Two lengths of a caddy's push post meet end to end, and this piece joins them from inside. Both are tubes of 28 mm outside and 25.6 mm bore. Each has one 4 mm hole in its front wall, 14 mm from the joint, for a 3.5 mm thread-forming screw 9.5 mm long. The bores are clear for at least 60 mm either way.

Pulling on the grip and the hanging cable together bend the joint with up to 17 N m. The owner may take the post apart for shipping. It stands outdoors near chlorinated water, and we need 10,000 a year.

A straight piece of tube does this job, so it is sawn from 6063-T6 stock, the common alloy for such tube, and only two holes are drilled.

The outside is 25 mm. That leaves 0.6 mm of play in the bores, so it slides in by hand. The two screws draw it against the front of both bores, which takes up the play.

The wall is 2 mm. At the joint the sleeve alone carries the bending: 17,000 N mm / 770 mm³ = 22 MPa. The same wall gives the screws metal to form a thread in, through 2.8 mm pilots 14 mm either side of the middle. Each pilot goes through one wall only.

At 80 mm long it reaches 40 mm into each tube, about one and a half diameters, so the bending is passed on over a fair length.

CAD program (CadQuery, mm):

```python
"""Post sleeve."""

import cadquery as cq

PILOT = 2.8
POST_D = 28
POST_WALL = 1.2
SLEEVE_L = 80
SLEEVE_WALL = 2
SLEEVE_SCREW = 14
BOTH = (-1, 1)

SLEEVE_D = POST_D - 2 * POST_WALL - 0.6

pilots = (
    cq.Workplane("YZ")
    .pushPoints([(0, s * SLEEVE_SCREW) for s in BOTH])
    .circle(PILOT / 2)
    .extrude(20)
)

sleeve = (
    cq.Workplane("XY")
    .workplane(offset=-SLEEVE_L / 2)
    .circle(SLEEVE_D / 2)
    .circle(SLEEVE_D / 2 - SLEEVE_WALL)
    .extrude(SLEEVE_L)
    .cut(pilots)
)

result = sleeve
```
